Throws fertiliser granules, 2 to 6 mm, from under a drone in a fan toward the nose.
- Datum: the shoulder of the upright drive spindle; heights from there, angles anticlockwise from +x, the nose at 270°.
- Spindle: a 10 mm nose reaches down to -36.5 mm. From -7 mm down it has a flat, 4 mm off the axis. An M5 screw from below clamps this part and a dish of 126 mm against the shoulder.
- Seal: its housing, 32 mm across, ends 2 mm above the shoulder. Dust must be kept off it.
- Feed: granules fall from a 30 mm chute, 37 mm from the axis at 113°, through a roof 11 mm above the shoulder.
- Speed: 1,100 rpm, anticlockwise from above, with up to 0.17 kg/s and 0.2 N m.
- Side skirts stand 82 mm from the axis.
- Abrasive, salty dust; a wear part.
- 150 a year.

The disc is 152 mm across, which leaves 6 mm to the skirts, barely the largest grain, and gives the rim 8.8 m/s. Carrying 0.17 kg/s up to that speed takes 0.17 x 8.8 x 0.076 = 0.11 N m, about half of what the drive has.

Six straight vanes, 1.9 mm thick and 26 mm high from the underside, run out to the rim on lines that pass 8.7 mm beside the axis. With the fixed feed point they set where the fan points; that heading has to be proved with catch trays. Their tops stay 22 mm below the roof, so a 6 mm grain cannot wedge there.

The hub is 20 mm thick and flares at the top to a 38 mm collar. This covers the 32 mm seal housing from below and flings dust outward, and still leaves the chute free. A flatted bore, 10.3 mm wide, takes the torque.

ASA resists salt and sun, and printing forms vanes and flared hub in one piece, without a mould.

The part in OpenSCAD (millimetres):

```openscad
// Disc. It turns anticlockwise; fed beside the hub, its straight vanes throw a fan straight ahead between the skirts. The hub flares into a slinger that keeps dust off the seal.
//
// The underside lies on z = 0, so the spindle's shoulder is at z = 37. DISC_Z, SLINGER_Z and SPINDLE_FLAT_TOP are heights over the ground: of the underside, the shoulder and the top of the spindle's flat.

$fn = 96;

DISC_D = 152;
DISC_Z = 88;
DISC_T = 2.4;
VANES = 6;
VANE_T = 1.9;
VANE_H = 26;
DISC_HUB_D = 20;
SLINGER_D = 38;
SLINGER_Z = 125;
VANE_OFFSET = 8.7;
VANE_L = 74.4;
SPINDLE_NOSE_D = 10;
SPINDLE_FLAT = 4;
SPINDLE_FLAT_TOP = 118;

hub = DISC_HUB_D / 2;
slinger = SLINGER_D / 2;
top = SLINGER_Z - DISC_Z;
eps = 0.01;

module body() {
    // Corners (radius, height) of a round piece, to revolve about z.
    rotate_extrude($fn = 192)
        polygon([
            [0, 0],
            [DISC_D / 2, 0],
            [DISC_D / 2, DISC_T],
            [hub, DISC_T],
            [hub, top - slinger + hub - 3],
            [slinger, top - 2],
            [slinger, top],
            [0, top]
        ]);
}

module vane() {
    linear_extrude(VANE_H)
        hull()
            for (x = [0, VANE_L])
                translate([x, -VANE_OFFSET])
                    circle(d = VANE_T);
}

module spindle_bore() {
    translate([0, 0, -eps])
        linear_extrude(top + 2 * eps)
            difference() {
                circle(SPINDLE_NOSE_D / 2 + 0.15);
                translate([SPINDLE_FLAT + 0.15, -6])
                    square([5, 12]);
            }
    // round above the spindle's flat
    depth = SLINGER_Z - SPINDLE_FLAT_TOP + 1;
    translate([0, 0, top - depth])
        cylinder(r = SPINDLE_NOSE_D / 2 + 0.15, h = depth + eps);
}

difference() {
    union() {
        body();
        for (k = [0 : VANES - 1])
            rotate([0, 0, 360 * k / VANES])
                vane();
    }
    spindle_bore();
}
```
